Design the middle housing of a servo motor: it holds the stator, carries off about 55 W and takes 8.36 N m. Datum: its front end, z back, x toward the cable side; length 55.5 mm.

- Stator: 76 ±0.045 diameter, z 4 to 48.8, with a tab 3 wide and 1.2 high at 60 degrees from x. It reaches 90 °C. It is potted in the housing, with resin against the bore as far back as z 52.7.
- Spigots, sized with the stator in: front 75.96 x 3.5, rear 74.03 x 2.5.
- Four M4 bolts pass at (35.5, 22) and every 90 degrees. A 3 mm spring pin enters 6 deep at (-35.5, 22) from each end.
- Cable outlet, on a gasket 27 wide: flat seat at x 39.7 from z 41 back; M2.5 screws at y ±10.5, z 48.5; M3 earth screw, inside the gasket, at y 3.2, z 52.3.
- Stay within 80 square. Bolt heads of 10 mm pass along the corners at (31.8, 31.8).

Oil mist outside. 60,000 a year.

Everything but the seats is the same along the length, so I extrude the section in 6063-T6, which also conducts heat well, and bore it. A channel with a 7 mm radius along each corner lets the bolt heads pass and leaves 1.4 mm of wall there, against 2 mm at the flats.

The stator seat is bored to 75.9 H7, which is up to 0.03 wider, so at middle sizes the frame shrinks on with 0.085 mm. At 90 °C the aluminium has grown about 0.06 more than the steel, which leaves about 0.025. With the smallest stator nothing is left, and the tab takes the torque. Behind the stator the bore steps down to 74, which stops it endwise.

The tab's groove runs the full length. At 60 degrees it has more than 4 mm of metal behind it; in the middle of a flat only 0.5 would remain. The outlet and earth threads go right through the thin wall. The potted stator closes the outlet's two. The earth hole reaches 1.1 mm past the resin and stays partly open to the inside, but it lies within the outlet's gasket, which keeps the oil mist out.

The part in FreeCAD (millimetres):

```python
"""Frame. z runs back from the motor's flange face, so the brief's datum, the frame's front end, lies at z = 22."""

import math
import FreeCAD as App
import Part
from FreeCAD import Vector

BODY = 80
HALF = BODY / 2
SHRINK_TIGHT = 0.1  # frame on stator, as drawn; with the bore to H7, about 0.025 is left at middle sizes at the 90 C of rated duty
LEAD_IN = 0.5
PITCH = {2: 0.4, 2.5: 0.45, 3: 0.5, 4: 0.7, 6: 1}  # ISO metric coarse
CLEARANCE = {2: 2.4, 2.5: 2.9, 3: 3.4, 4: 4.5}  # ISO 273 medium
FRAME_Z = 22
RING_Z = 77.5
BODY_L = 115
FLAT, CHANNEL_R, EDGE_R = 25.8, 7, 1  # half the width of a flat
TIE_AT, TIE_D = (35.5, 22), 4
DOWEL_AT = (-35.5, 22)
DOWEL_D = 3
DOWEL_IN = 6
POWER_SEAT_X, POWER_SEAT_W, POWER_SEAT_Z, POWER_SEAT_R = 39.7, 29, 63, 6  # one milled flat over frame, end ring and rear bracket
EARTH_AT, EARTH_D, EARTH_L, LUG_T = (POWER_SEAT_X, 3.2, 74.3), 3, 4, 0.8  # under the power outlet
SHEET = 0.35
SHEETS = 128
CORE_Z = 26
CORE_L = SHEETS * SHEET
CORE_END = CORE_Z + CORE_L
STATOR_D = 76
TAB_W, TAB_H, TAB_TURN, TAB_PLAY = 3, 1.2, 60, 0.3  # keys the yoke to the frame
FRAME_STEP_D = 74
POWER_W = 27
POWER_Z = 67.5
POWER_L = 26
POWER_SCREW_D, POWER_SCREW_IN = 2.5, 3
POWER_THREAD = 6
LEDGE_X = (51.2, 48.8)  # under the front and the rear screws
POWER_SCREWS = [(ledge, side * (POWER_W / 2 - POWER_SCREW_IN), z) for ledge, z in zip(LEDGE_X, (POWER_Z + POWER_SCREW_IN, POWER_Z + POWER_L - POWER_SCREW_IN)) for side in (1, -1)]

AXIS = Vector(0, 0, 1)


def slope(degrees):
    return math.tan(math.radians(degrees))


def around(points, count):
    """The points, repeated count times round the axis."""
    placed = []
    for k in range(count):
        turn = App.Rotation(AXIS, k * 360 / count)
        for p in points:
            v = turn.multVec(Vector(p[0], p[1], 0))
            placed.append((v.x, v.y) + tuple(p[2:]))
    return placed


def across(x):
    """The plane at x, seen from the outlet side: its u is the motor's y, its v the motor's z."""
    return App.Placement(Vector(x, 0, 0), App.Rotation(Vector(0, 1, 0), Vector(0, 0, 1), Vector(1, 0, 0), "XYZ"))


def profile(points):
    """A closed, square-cornered outline through points in XY; the third number rounds that corner."""
    corners = [Vector(x, y, 0) for x, y, _ in points]
    arcs = []
    for i, corner in enumerate(corners):
        r = points[i][2]
        back = (corners[i - 1] - corner).normalize()
        ahead = (corners[(i + 1) % len(corners)] - corner).normalize()
        middle = corner + (back + ahead) * (r * (1 - math.sqrt(0.5)))
        arcs.append((corner + back * r, middle, corner + ahead * r))
    edges = []
    for arc, following in zip(arcs, arcs[1:] + arcs[:1]):
        edges.append(Part.Arc(*arc).toShape())
        edges.append(Part.LineSegment(arc[2], following[0]).toShape())
    return Part.Face(Part.Wire(edges))


def turned(points):
    """A solid of revolution round z, from its (radius, z) outline."""
    outline = [Vector(r, 0, z) for r, z in points]
    return Part.Face(Part.makePolygon(outline + outline[:1])).revolve(Vector(0, 0, 0), AXIS, 360)


def body_corners():
    """The body's section: a square with a channel along each corner."""
    return around([(HALF, FLAT, EDGE_R), (FLAT, FLAT, CHANNEL_R), (FLAT, HALF, EDGE_R)], 4)


def body_section(z):
    return profile(body_corners()).translated(Vector(0, 0, z))


def drill_depth(d, thread):
    return thread + 1.7 * PITCH[d]


def hole_mouth(r, sink):
    """A countersink."""
    return [(0, 0), (r + sink, 0), (r, -sink)]


def tapped_hole(d, thread):
    """A blind tapped hole, from z = 0 downward."""
    r, core, deep = d / 2, (d - PITCH[d]) / 2, drill_depth(d, thread)
    return turned([*hole_mouth(r, 0.15), (r, -thread), (core, -thread), (core, -deep), (0, -deep - core * slope(20))])


def dowel_hole(deep):
    """A drilled blind hole for a spring pin, from z = 0 downward."""
    r = DOWEL_D / 2
    return turned([*hole_mouth(r, 0.3), (r, -deep), (0, -deep - r * slope(20))])


def power_seat():
    """What is milled off the outlet side, so that the power grommet lies on one flat."""
    w, r = POWER_SEAT_W / 2, POWER_SEAT_R
    seat = profile([(-w, POWER_SEAT_Z, r), (w, POWER_SEAT_Z, r), (w, BODY_L, r), (-w, BODY_L, r)])
    return seat.extrude(Vector(0, 0, 1)).transformed(across(POWER_SEAT_X).toMatrix())


def facing(point, way):
    """A place on a face whose outward normal is way."""
    return App.Placement(Vector(*point), App.Rotation(AXIS, way)).toMatrix()


FORWARD = Vector(0, 0, -1)
OUTWARD = Vector(1, 0, 0)
TIE_BOLTS = around([TIE_AT], 4)
STATOR_SEAT_R = (STATOR_D - SHRINK_TIGHT) / 2
FRAME_BORE = [(STATOR_SEAT_R + 0.3, FRAME_Z), (STATOR_SEAT_R, FRAME_Z + LEAD_IN), (STATOR_SEAT_R, CORE_END), (FRAME_STEP_D / 2, CORE_END), (FRAME_STEP_D / 2, RING_Z - 0.3), (FRAME_STEP_D / 2 + 0.3, RING_Z)]
EARTH_THREAD = EARTH_L - LUG_T + 3 * PITCH[EARTH_D]


def stator_tab(play):
    """The yoke's tab; with play, its groove in the frame."""
    x, w = STATOR_D / 2 + TAB_H + play, (TAB_W + play) / 2
    tab = profile([(x - 4, -w, 0.5), (x, -w, 0.5), (x, w, 0.5), (x - 4, w, 0.5)])
    return tab.rotated(Vector(0, 0, 0), AXIS, TAB_TURN)


frame = body_section(FRAME_Z).extrude(Vector(0, 0, RING_Z - FRAME_Z))
frame = frame.cut(stator_tab(TAB_PLAY).extrude(Vector(0, 0, RING_Z)))
frame = frame.cut(turned([(0, FRAME_Z), *FRAME_BORE, (0, RING_Z)]))
for x, y in TIE_BOLTS:
    frame = frame.cut(Part.makeCylinder(CLEARANCE[TIE_D] / 2, RING_Z - FRAME_Z, Vector(x, y, FRAME_Z)))
frame = frame.cut(dowel_hole(DOWEL_IN).translated(Vector(*DOWEL_AT, RING_Z)))
frame = frame.cut(dowel_hole(DOWEL_IN).transformed(facing((*DOWEL_AT, FRAME_Z), FORWARD)))
frame = frame.cut(power_seat())
# Three holes go through the wall: the potted stator shuts the outlet's two, and the earth hole lies within the outlet's gasket
frame = frame.cut(tapped_hole(EARTH_D, EARTH_THREAD).transformed(facing(EARTH_AT, OUTWARD)))
for _, y, z in POWER_SCREWS[:2]:
    frame = frame.cut(tapped_hole(POWER_SCREW_D, POWER_THREAD).transformed(facing((POWER_SEAT_X, y, z), OUTWARD)))

result = frame.removeSplitter()
Part.show(result)
```
